Wanted: the nozzle tip for a 3 kW laser cutting head. It is also one plate of the capacitor that measures the gap to the sheet, about 1 mm, so it must conduct and be insulated from the head. The ceramic it screws into sees to the insulation.

Datum: the ceramic's lower face, on the axis. It has a thread M8 × 1, 8 mm deep, and is Ø19.5 outside. The tip's end must be 13 mm below the datum. The beam comes to its focus there: it is 2.5 mm wide 19 mm above the end and 0.5 mm wide 4 mm above it. Nitrogen arrives at 20 bar. The head leans up to 30° over flat sheet, and molten spatter hits the tip all day. Operators change it by hand. First fitting needs 60 a year, and spares come on top.

Heat and sensing both call for copper, which carries off the heat of spatter and conducts well. It is turned from bar and chromed, so that spatter sticks less.

The M8 × 1 stem is 6 long, with a Ø6.6 relief under the shoulder so that the Ø15 flange seats flat on the ceramic. Below the flange the outside tapers to Ø4 at the end. That side stands at 61° to the sheet, well beyond the 30° lean. At full lean the end's rim dips 1 mm, so the gap must then be set wider than that.

Inside, a Ø5 bore gives the 2.5 mm beam room at the entry, then closes to a Ø1.5 hole about 4 mm long. At the top of that hole the beam is 0.5 wide, so 0.5 mm is left all round for centring errors. A wider hole would use more gas.

Changes by hand need a grip: the flange's rim is only 3 mm high, and a smooth one would give fingers little hold once chromed. So the rim has a straight knurl of 0.8 mm pitch, 0.3 mm deep, rolled before chroming. The rim is turned to Ø14.8 first, and rolling raises the crests to Ø15. The seat is faced after that, so that no burr holds it off the ceramic.

CAD program (CadQuery, mm):

```python
"""Nozzle, drawn tip up: z = 0 is the ceramic's lower face, and +z points down to the sheet."""

import cadquery as cq

NOZZLE_H = 19

NOZZLE = [(2.5, -6), (3.4, -6), (4, -5.4), (4, 0), (7.5, 0), (7.5, 3), (2, NOZZLE_H - 6), (0.75, NOZZLE_H - 6), (0.75, 9.05), (2.5, 8)]  # M8 x 1
NOZZLE_RELIEF = (6.6, -2, 0)
NOZZLE_KNURL = (15, 0, 4, 59, 0.3)  # 0.8 pitch, rolled before chroming; it runs out on the cone


def turned(profile):
    """Revolves (radius, height) points."""
    return cq.Workplane("XZ").polyline(profile).close().revolve(360, (0, 0, 0), (0, 1, 0))


def relief(d, z0, z1):
    return (
        cq.Workplane("XY", origin=(0, 0, z0))
        .circle(d / 2 + 1.25)
        .circle(d / 2)
        .extrude(z1 - z0)
    )


def knurl(d, z0, z1, teeth, deep):
    """Straight grooves of 90 degrees, to cut into a rim."""
    return (
        cq.Workplane("XY", origin=(0, 0, z0))
        .polarArray(d / 2, 0, 360, teeth)
        .polygon(4, 2 * deep)
        .extrude(z1 - z0)
    )


result = turned(NOZZLE).cut(relief(*NOZZLE_RELIEF)).cut(knurl(*NOZZLE_KNURL))
```
